Two gearmotors on a robot's arm need the same mount: one turns the elbow's worm, the other the gripper's screw. Measure from the gearbox's face and the seat it stands over. The shaft runs 23 mm above the seat and must adjust by at least 0.5 mm up and down to set the worm's backlash. The gearbox is 37 mm across, with an M14 bush and two M3 threads 31 mm apart, level with the shaft.

Both seats have M3 bolt holes on the centreline, 12 and 27 mm behind the face. The gripper's seat also has 3 mm pins at 8 mm behind, 7 mm to one side, and 29.5 mm behind, 7 mm to the other.

In a stall the worm pushes with 200 N along a line 13.5 mm above the seat and lifts with 74 N, 44 mm ahead of the face. The gripper's screw pushes with 200 N on the shaft's axis. We make 20 a year.

The elbow's stall governs: 200 × 13.5 + 74 × 44 is about 6 N m at the bend. Across a 40 mm width, 1.5 mm steel would see 400 MPa and yield; 2.5 mm sees about 144 MPa, and about 190 at the first screw hole. So it is 2.5 mm S355, laser-cut, bent once and zinc-plated.

The openings for the bush and the face screws are slots with 1.4 mm between centres, which lets the motor move 0.7 mm each way. Between gearbox and foot only 2 mm is left, less than an M3 pan head, so the foot's two holes are countersunk.

The two pin holes lie diagonally, 21.5 mm apart lengthwise, and line the gripper's screw up with its seat. At the elbow they stay empty, and one part serves both places. All the foot's holes are drilled in a jig after bending.

The part in FreeCAD (millimetres):

```python
"""Arm bracket."""

import math
import FreeCAD as App
import Part
from FreeCAD import Vector

SIDES = (-1, 1)
M3_CLEAR = 3.4
M3_COUNTERSINK = 6.8
DOWEL_D = 3
DOWEL_LEAD_IN = 3.6
FACE_HOLES = [(0, j * 15.5) for j in SIDES]
BUSH_HOLE = 14.3
BRACKET_W = 40
BRACKET_H = 23
BRACKET_FOOT = 34
BRACKET_HOLES = (12, 27)  # behind the gearbox face
ARM_BRACKET_T = 2.5  # carries the thrust of a worm or of the gripper's rod
ARM_BRACKET_DOWELS = [(-8, 7), (-29.5, -7)]  # line the gripper's rod up with its guide
MESH_SLOT = 1.4


def angle_section(foot, height, t, radius):
    """A bent angle: the foot runs back along -x on z = 0, the wall stands from x = 0 to t."""
    bend = Vector(-radius, 0, t + radius)
    diagonal = Vector(math.sqrt(0.5), 0, -math.sqrt(0.5))
    outer = Part.Arc(Vector(-radius, 0, 0), bend + diagonal * (radius + t), Vector(t, 0, t + radius))
    inner = Part.Arc(Vector(0, 0, t + radius), bend + diagonal * radius, Vector(-radius, 0, t))
    return Part.Face(Part.Wire([
        Part.LineSegment(Vector(-foot, 0, 0), Vector(-radius, 0, 0)).toShape(),
        outer.toShape(),
        Part.LineSegment(Vector(t, 0, t + radius), Vector(t, 0, height)).toShape(),
        Part.LineSegment(Vector(t, 0, height), Vector(0, 0, height)).toShape(),
        Part.LineSegment(Vector(0, 0, height), Vector(0, 0, t + radius)).toShape(),
        inner.toShape(),
        Part.LineSegment(Vector(-radius, 0, t), Vector(-foot, 0, t)).toShape(),
        Part.LineSegment(Vector(-foot, 0, t), Vector(-foot, 0, 0)).toShape(),
    ]))


def slot_face(y, z, slot, d):
    """An upright slot on x = 0, with `slot` between the centres of its ends."""
    r = d / 2
    low, high = z - slot / 2, z + slot / 2
    return Part.Face(Part.Wire([
        Part.LineSegment(Vector(0, y + r, low), Vector(0, y + r, high)).toShape(),
        Part.Arc(Vector(0, y + r, high), Vector(0, y, high + r), Vector(0, y - r, high)).toShape(),
        Part.LineSegment(Vector(0, y - r, high), Vector(0, y - r, low)).toShape(),
        Part.Arc(Vector(0, y - r, low), Vector(0, y, low - r), Vector(0, y + r, low)).toShape(),
    ]))


def motor_opening(slot):
    """For a gearmotor's bush and face screws; with a slot the motor can be set up and down."""
    opening = []
    for d, places in ((BUSH_HOLE, [(0, 0)]), (M3_CLEAR, [(y, x) for x, y in FACE_HOLES])):
        for y, z in places:
            opening.append(slot_face(y, z, slot, d))
    return opening


def countersunk_hole(x, y, t, d, sink_d):
    """A hole through the foot with a 90 degree countersink from its top."""
    depth = (sink_d - d) / 2
    hole = Part.makeCylinder(d / 2, t, Vector(x, y, 0))
    return hole.fuse(Part.makeCone(d / 2, sink_d / 2, depth, Vector(x, y, t - depth)))


def angle_bracket(t, top, corner, opening, dowels=(), height=BRACKET_H):
    """The wall stands `top` above the middle of its opening."""
    section = angle_section(BRACKET_FOOT, height + top, t, t)
    section.translate(Vector(0, -BRACKET_W / 2, 0))
    bracket = section.extrude(Vector(0, BRACKET_W, 0))

    def side_edges(shape):
        return [e for e in shape.Edges
                if len(e.Vertexes) == 2
                and all(abs(abs(v.Y) - BRACKET_W / 2) < 1e-4 for v in e.Vertexes)
                and abs(abs(e.CenterOfMass.y) - BRACKET_W / 2) < 1e-4]

    top_corners = [e for e in side_edges(bracket) if abs(e.CenterOfMass.z - height - top) < 1e-4]
    bracket = bracket.makeFillet(corner, top_corners)
    foot_corners = [e for e in side_edges(bracket) if abs(e.CenterOfMass.x + BRACKET_FOOT) < 1e-4]
    bracket = bracket.makeFillet(3, foot_corners)

    cuts = [face.translated(Vector(0, 0, height)).extrude(Vector(t, 0, 0)) for face in opening]
    cuts += [countersunk_hole(-d, 0, t, M3_CLEAR, M3_COUNTERSINK) for d in BRACKET_HOLES]
    cuts += [countersunk_hole(x, y, t, DOWEL_D, DOWEL_LEAD_IN) for x, y in dowels]
    return bracket.cut(cuts)


def make_arm_bracket():
    return angle_bracket(ARM_BRACKET_T, BRACKET_W / 2, 16, motor_opening(MESH_SLOT), ARM_BRACKET_DOWELS)


result = make_arm_bracket()
Part.show(result)
```
